- Holds a drip oiler upright on the vertical face of a moving carriage plate.
- Datum: the plate's face and the oiler's axis, which stands 37 mm in front of it.
- Oiler: body 46 × 48 mm and 54 high, on an M16 × 1.5 stud 16 mm long. Below the stud a 14 mm wide nozzle hangs down, and an oil tube leaves from its end.
- Fixed to the plate with M5 screws, driven from the front with the oiler in place or not.
- Weight about 0.2 kg when full; stops of up to 15 m/s².
- Oil and coolant mist; refilled by hand.
- 120 a year.

The load is only about 3 N sideways at a hard stop, so the oiler's stud and the screwdriver shape this part. The stud wants 16 mm of thread, so the shelf is 16 mm thick. Bent sheet would need a nut below, where the nozzle hangs.

The top is 72 × 62 mm, larger than the oiler's body all round. A 6 mm leg, 46 mm high overall, goes down the plate and takes two M5 screws, one above the other. They sit 18 mm to one side of the axis. On the axis the nozzle would stand in front of them; here a screw head passes it with almost 7 mm to spare.

The angle is milled from a block of 6061, and its screw holes are drilled in a jig. Tumbling breaks the edges, and anodising protects it from the mist.

CAD program (CadQuery, mm):

```python
"""Oiler shelf, drawn upside down: the oiler stands on the face at z = 0, and the carriage plate's face is x = 0."""

import cadquery as cq

CLEAR = {3: 3.4, 4: 4.5, 5: 5.5, 6: 6.6, 8: 9}  # ISO 273, medium
SHELF = (72, 62, 16)
SHELF_LEG = (6, 46)
OILER_AT = 37
OILER_THREAD = (16, 1.5)
SHELF_SCREWS = [(18, z) for z in (23, 38)]


def angle(size, leg):
    """An angle with its heel on the y axis: the long leg lies along x, the short one stands up."""
    upright = cq.Workplane("XY").box(leg[0], size[1], leg[1], centered=(False, True, False))
    return cq.Workplane("XY").box(*size, centered=(False, True, False)).union(upright)


def make_oiler_shelf():
    return (
        angle(SHELF, SHELF_LEG)
        .copyWorkplane(cq.Workplane("XY"))
        .pushPoints([(OILER_AT, 0)])
        .circle(OILER_THREAD[0] / 2)
        .cutBlind(SHELF[2])
        .copyWorkplane(cq.Workplane("YZ"))
        .pushPoints(SHELF_SCREWS)
        .circle(CLEAR[5] / 2)
        .cutBlind(SHELF_LEG[0])
    )


result = make_oiler_shelf()
```
